Please design the back panel of a 3U cable manager. It bolts to a 19-inch rack and carries everything else. Datum: the panel's centre and front face.

- Rack: 482.6 mm wide, at most 133.35 high; M6 screws at 465.1 × 120.65; posts 450 apart behind the ears.
- Fingers: ten a row at 44.45 pitch, feet 17 wide on the front face. Their 4.2 mm screws come from behind at 53.1 above and below centre. A lug on each foot lies over the panel's long edge, between 64.3 and 66.3 from centre and back to 7.5 behind the front face.
- Brush seals: four, on the rear, 172 long, centred 111.1 left and right. They close the height within 28.5 of centre. M3 screws at 40 above and below centre, 44.45 each side of a seal's middle.
- Installers want places for cable ties.
- A second unit can be bolted on back to back, over spacers from its own kit: two M6 screws, 210 left and right of centre at mid-height.

The lower fingers carry 100 N, centred about 55 in front. They may drop 1.4 at 100 out. Indoors; 20,000 a year.

The load twists the strip between the seals' openings and the long edge, so that strip sets the thickness. I use 2.5 mm DC01 steel and fold both long edges to the rear, to 7.5 mm deep. I estimate 0.7 degrees of twist, which drops a finger 1.2 mm at 100 mm; this needs a test. Steel of 2 mm would twist about twice as much.

The folds stop at 414 mm, so they pass between the posts, and slots relieve their ends. The fold's outer face is 64.3 mm from centre, where the lugs seat.

The openings are 164 × 58 mm, so the seals overlap them by 4 mm at each end and 0.5 mm at the long edges. Finger holes are 4.8 mm, which lets each lug find its seat. The M3 holes are tapped in the sheet. Pairs of 6 × 2.5 mm slits take cable ties, two thicknesses clear of the bend.

A progressive die makes it, with two 6.6 mm holes as pilots. Then it is powder coated.

The model, in FreeCAD:

```python
"""Back panel."""

import math

import FreeCAD as App
import Part
from FreeCAD import Vector

UNIT = 44.45
WIDTH, HEIGHT = 482.6, 3 * UNIT - 0.8
RACK_HOLES = (465.1, 120.65)
RACK_SLOT = (10.5, 7)
PANEL_T, BEND_R = 2.5, 1.25
EAR_R = 1.5
FLANGE_L, FLANGE_DROP, RELIEF = 414, 2, PANEL_T
FLANGE_D, FLANGE_CORNER = 7.5, 1.25  # depth of the rear flanges
FLANGE_Z = HEIGHT / 2 - FLANGE_DROP
BEND_Z = FLANGE_Z - BEND_R - PANEL_T
OPENING, OPENING_R, OPENING_X = (164, 58), 5, 2.5 * UNIT
TIE_SLIT, TIE_SPAN = (6, 2.5), 11  # pairs of slits for cable ties
TIE_X, TIE_Z = [n * UNIT for n in (-4, -2, 2, 4)], 52.5  # two thicknesses from the bend
SCREW_HOLE = 4.8  # with play, so that each finger's lug can seat on the flange
TWIN_HOLE, TWIN_X = 6.6, 210  # the die's pilots; a second unit bolts on here back to back, over the spacers of its kit
FINGERS, PITCH = 10, UNIT
SCREW_DROP = 13.2
HOLDER_Z = OPENING[1] / 2 - 0.5
FIX_D = 3
FIX_SPAN = 2 * PITCH
FIX_RISE = 11.5
FINGER_X = [(i - (FINGERS - 1) / 2) * PITCH for i in range(FINGERS)]
FIX_X = [side * OPENING_X + end * FIX_SPAN / 2 for side in (-1, 1) for end in (-1, 1)]
SLIT_X = [x + side * TIE_SPAN / 2 for x in TIE_X for side in (-1, 1)]
SCREW_Z, FIX_Z = HEIGHT / 2 - SCREW_DROP, HOLDER_Z + FIX_RISE


def both_rows(xs, z):
    return [(x, side * z) for side in (1, -1) for x in xs]


def plate(width, height, x=0):
    return Part.makeBox(width, PANEL_T, height, Vector(x - width / 2, 0, -height / 2))


def rounded_plate(width, height, radius, x):
    box = plate(width, height, x)
    corners = [e for e in box.Edges if e.BoundBox.YLength > PANEL_T / 2]
    return box.makeFillet(radius, corners)


def slots(length, width, points, angle=0):
    r = width / 2
    s = length / 2 - r
    a, b = Vector(-s, 0, -r), Vector(s, 0, -r)
    c, d = Vector(s, 0, r), Vector(-s, 0, r)
    wire = Part.Wire([
        Part.LineSegment(a, b).toShape(),
        Part.Arc(b, Vector(s + r, 0, 0), c).toShape(),
        Part.LineSegment(c, d).toShape(),
        Part.Arc(d, Vector(-s - r, 0, 0), a).toShape(),
    ])
    slot = Part.Face(wire).extrude(Vector(0, PANEL_T, 0))
    slot.rotate(Vector(0, 0, 0), Vector(0, 1, 0), angle)
    return [slot.translated(Vector(x, 0, z)) for x, z in points]


def holes(diameter, points):
    return [
        Part.makeCylinder(diameter / 2, PANEL_T, Vector(x, 0, z), Vector(0, 1, 0))
        for x, z in points
    ]


ear_w = (WIDTH - FLANGE_L) / 2 - RELIEF
ear_x = (WIDTH - ear_w) / 2
ears = [rounded_plate(ear_w, HEIGHT, EAR_R, x) for x in (-ear_x, ear_x)]
openings = [rounded_plate(*OPENING, OPENING_R, x) for x in (-OPENING_X, OPENING_X)]
relief_x = (FLANGE_L + RELIEF) / 2
rack_x, rack_z = RACK_HOLES[0] / 2, RACK_HOLES[1] / 2

cutouts = (
    openings
    + slots(2 * RELIEF, RELIEF, both_rows((-relief_x, relief_x), BEND_Z), 90)
    + slots(*RACK_SLOT, both_rows((-rack_x, rack_x), rack_z))
    + slots(*TIE_SLIT, both_rows(SLIT_X, TIE_Z), 90)
    + holes(SCREW_HOLE, both_rows(FINGER_X, SCREW_Z))
    + holes(FIX_D, both_rows(FIX_X, FIX_Z))
    + holes(TWIN_HOLE, [(-TWIN_X, 0), (TWIN_X, 0)])
)
panel = plate(WIDTH - ear_w, 2 * BEND_Z).fuse(ears).removeSplitter().cut(cutouts)

# Both long edges are folded to the rear.
bend_y = BEND_R + PANEL_T
outer = bend_y * math.sqrt(0.5)
inner = BEND_R * math.sqrt(0.5)


def point(y, z):
    return Vector(-FLANGE_L / 2, y, z)


p1 = point(0, BEND_Z)
p2 = point(bend_y, FLANGE_Z)
p3 = point(FLANGE_D, FLANGE_Z)
p4 = point(FLANGE_D, FLANGE_Z - PANEL_T)
p5 = point(bend_y, FLANGE_Z - PANEL_T)
p6 = point(PANEL_T, BEND_Z)
profile = Part.Wire([
    Part.Arc(p1, point(bend_y - outer, BEND_Z + outer), p2).toShape(),
    Part.LineSegment(p2, p3).toShape(),
    Part.LineSegment(p3, p4).toShape(),
    Part.LineSegment(p4, p5).toShape(),
    Part.Arc(p5, point(bend_y - inner, BEND_Z + inner), p6).toShape(),
    Part.LineSegment(p6, p1).toShape(),
])
flange = Part.Face(profile).extrude(Vector(FLANGE_L, 0, 0))
flanges = [flange, flange.mirror(Vector(0, 0, 0), Vector(0, 0, 1))]

body = panel.fuse(flanges).removeSplitter()
flange_corners = [
    e for e in body.Edges
    if e.BoundBox.YMin > FLANGE_D - 0.1 and e.BoundBox.XLength < 0.1
]
result = body.makeFillet(FLANGE_CORNER, flange_corners)
Part.show(result)
```
